The deck is the shelf in the tail of a driverless stacker. It carries the battery above and holds down a sprung drive unit below. Datum: the bulkhead's rear face and the truck's middle.

- It welds to the bulkhead, which is 354 wide each side, and onto two webs, 185 to 195 out, that run 185 back.
- Two guide sleeves sit 43 back and 118 out. Each has a 36 spigot rising through the deck, a 70 flange underneath, and three M5 threads on a 54 circle, the first pointing back.
- Each sleeve pushes up with 1.8 kN and can add a moment of 0.36 kN m, fore-and-aft or sideways as the drive unit steers.
- The battery, 36 kg, stands on two rails 65 out.
- Two 13 mm motor leads rise beside the bulkhead and swing; keep 45 back and 50 each side free.
- Cable bundles rise 98 back and 240 out, in 54 grommets for 10 mm plate.

120 a year.

Upward push from the sleeves matters more here than the battery's weight. Taken as a beam between the webs, the deck sees 1.8 kN x 67 mm = 120 N m. Its weakest section is at the lead notch, where 140 of the 185 depth remains. With 10 mm plate that is 51 MPa. When the drive unit pushes sideways, the sleeves' moments add up to 230 N m at one sleeve, 350 N m in all; on the 143 of depth that the holes leave there, that is 147 MPa. If the strip between notch and web, 135 wide but only 99 beside the sleeve's hole, also took a sleeve's whole fore-and-aft moment to the bulkhead, it would see 218 MPa. S355 covers all three.

The plate is laser cut, drilled in a jig and welded in. It spans 708 at the bulkhead and tapers to 402 at the back, which is 6 beyond each web for the weld. The parts outside the webs carry the two 54 cable holes.

The notch is 45 x 100, with 15 radii to ease the stress in its corners. Those radii don't shield the leads: square top and bottom edges could chafe one as it swings, so both are rounded to 1 mm all round the notch, before the plate is welded in. Sleeve holes are 36.3, an easy fit on the spigots.

The part in FreeCAD (millimetres):

```python
"""Deck. The motor leads rise through the notch.

x runs forward, and the bulkhead's rear face is at x = -107; y runs across from the truck's middle, z up from the deck's underside.
"""

import math

import FreeCAD as App
import Part
from FreeCAD import Vector

SIDES = (1, -1)
UPRIGHT_D = 95
MAST_Y = 362
BULKHEAD_T = 12
BULKHEAD_X = -UPRIGHT_D - BULKHEAD_T
DUCT_WALL = 2
HEAD_T = 4
COVER_PLAN = [(10, 445), (-140, 445), (-316, 205)]
COVER_RIB_W = 24
SKIRT_T = 3
CHEEK_Y = 185
CHEEK_T = 10
DECK_T = 10
INNER_BACK = COVER_PLAN[2][0] + COVER_RIB_W
RISER = (-205, 240)
GROMMETS = {"Deck": (54, DECK_T), "Cheek": (44, CHEEK_T), "Bulkhead": (40, BULKHEAD_T), "Duct": (25, DUCT_WALL), "Head": (25, HEAD_T), "Bumper": (12, SKIRT_T)}  # hole, wall
BODY_SET_X = -130
DECK_NOTCH = (45, 100, 15)
NOTCH_ROUND = 1  # on its top and bottom edges, where a swinging lead can rub
POST_AT = (-20, 118)
GUIDE_SPIGOT = 36
GUIDE_PCD = 54
CLEARANCE = {3: 3.4, 4: 4.5, 5: 5.5, 6: 6.6, 8: 9, 10: 11, 12: 13.5}


def circle_of(pcd, count, start=0, middle=(0, 0)):
    angles = [math.radians(start + 360 * k / count) for k in range(count)]
    return [(middle[0] + pcd / 2 * math.cos(a), middle[1] + pcd / 2 * math.sin(a)) for a in angles]


def drill(body, places, d, depth):
    return body.cut([Part.makeCylinder(d / 2, depth, Vector(x, y, 0)) for x, y in places])


def both_halves(half):
    return half + [(x, -y) for x, y in half[::-1]]


def guide_screws(side):
    return circle_of(GUIDE_PCD, 3, 180, (BODY_SET_X + POST_AT[0], side * POST_AT[1]))


deep, wide, corner = DECK_NOTCH

outline = [Vector(x, y, 0) for x, y in both_halves([(BULKHEAD_X, MAST_Y - 8), (-175, MAST_Y - 8), (INNER_BACK, CHEEK_Y + CHEEK_T + 6)])]
part = Part.Face(Part.makePolygon(outline + outline[:1])).extrude(Vector(0, 0, DECK_T))

notch = Part.makeBox(2 * deep, wide, DECK_T, Vector(BULKHEAD_X - deep, -wide / 2, 0))
notch = notch.makeFillet(corner, [e for e in notch.Edges if e.BoundBox.ZLength > DECK_T / 2])
part = part.cut(notch)

part = drill(part, [(RISER[0], s * RISER[1]) for s in SIDES], GROMMETS["Deck"][0], DECK_T)
part = drill(part, [(BODY_SET_X + POST_AT[0], s * POST_AT[1]) for s in SIDES], GUIDE_SPIGOT + 0.3, DECK_T)
part = drill(part, guide_screws(1) + guide_screws(-1), CLEARANCE[5], DECK_T)

notch_edges = [
    e for e in part.Edges
    if BULKHEAD_X - deep - 1 < e.CenterOfMass.x < BULKHEAD_X - 1
    and abs(e.CenterOfMass.y) < wide / 2 + 1
    and e.BoundBox.ZLength < DECK_T / 2
]
result = part.makeFillet(NOTCH_ROUND, notch_edges)
Part.show(result)
```
